- Job: keep four control syringes parallel and in place at the front of a toy's control box, and help to carry its lid.
- Datum: middle of the box, y across; z = 0 on the base, lid's underside at z = 21. Both plates are 2.5 mm thick and 134 mm wide.
- Syringe barrels, 13.7 mm in diameter, lie at y = ±17 and ±51 with their axes at z = 10.5. They are laid in from above before the lid goes on.
- Cross walls, 2.5 mm thick, stand at y = 0 and ±63 and are notched from the top down to z = 10.5. This wall is lowered over them.
- Slots for tabs 12 × 2.5 mm: in the base at y = ±34, in the lid at y = 0 and ±34.
- The thumb's push goes into the syringes' flanges, 21 mm behind, not into this wall.
- No glue; 5,000 a year.

Closed holes would mean threading each barrel in endways. The brief wants them laid in, so I cut four saddles open toward the lid. They are 13.9 mm wide, 0.2 mm more than the barrel, and leave 3.5 mm of wood underneath. That is enough, since the thumb's force passes elsewhere.

The wall is 134 × 21 mm, laser-cut from 2.5 mm plywood. From below, three notches rise to mid-height and halve over the cross walls. They are 2.4 mm wide, so they grip. The middle one takes the place where a third lower tab would stand, hence two tabs below and three above. All tabs are 12 mm long and have 0.5 mm lead-ins, and the notches and saddles have flared mouths for small hands.

The part in CadQuery (millimetres):

```python
"""Rack front wall, drawn flat about its middle: x is the brief's y, and y points up from the brief's z = 10.5."""

import math
import cadquery as cq

T = 2.5  # basswood plywood for model kits; each batch is measured, and slots and widths follow it
GRIP = 0.1  # a slot is so much smaller than the tab that is pressed into it; the kerf is set on a trial joint
LEAD = 0.5  # lead-in chamfer on the corners of tabs and the mouths of notches
SLIP = 0.2  # a hole is so much wider than the barrel or nut that slips into it

CONTROL_OUTSIDE = 13.7  # 5 ml, in the rack
BASE_W = 134
RACK_H = 21
RACK_PITCH = 34
CROSS_PITCH, RACK_TAB = 63, 12


def notch(mouth, width=T - GRIP):
    """Outlines a notch along y, from the middle of the wall, that grips a crossing plate; its mouth is flared."""
    lead = math.copysign(LEAD, mouth)
    flank = [(width / 2, 0), (width / 2, mouth - lead), (width / 2 + 2 * LEAD, mouth + lead)]
    return cq.Workplane("XY").polyline(flank + [(-x, y) for x, y in flank[::-1]])


tabs = (
    cq.Workplane("XY")
    .pushPoints(
        [(x, RACK_H / 2) for x in (-RACK_PITCH, 0, RACK_PITCH)]
        + [(x, -RACK_H / 2) for x in (-RACK_PITCH, RACK_PITCH)]
    )
    .box(RACK_TAB, 2 * T, T)
    .edges("|Z")
    .chamfer(LEAD)
)
wall = cq.Workplane("XY").box(BASE_W, RACK_H, T).union(tabs)

# halved over the cross walls
cross = notch(-RACK_H / 2).close().extrude(T, both=True)
for x in (-CROSS_PITCH, 0, CROSS_PITCH):
    wall = wall.cut(cross.translate((x, 0, 0)))

# saddles, open toward the lid
saddle_d = CONTROL_OUTSIDE + SLIP
saddle = (
    notch(RACK_H / 2, saddle_d)
    .threePointArc((0, -saddle_d / 2), (saddle_d / 2, 0))
    .close()
    .extrude(T, both=True)
)
for i in (-1.5, -0.5, 0.5, 1.5):
    wall = wall.cut(saddle.translate((i * RACK_PITCH, 0, 0)))

result = wall
```
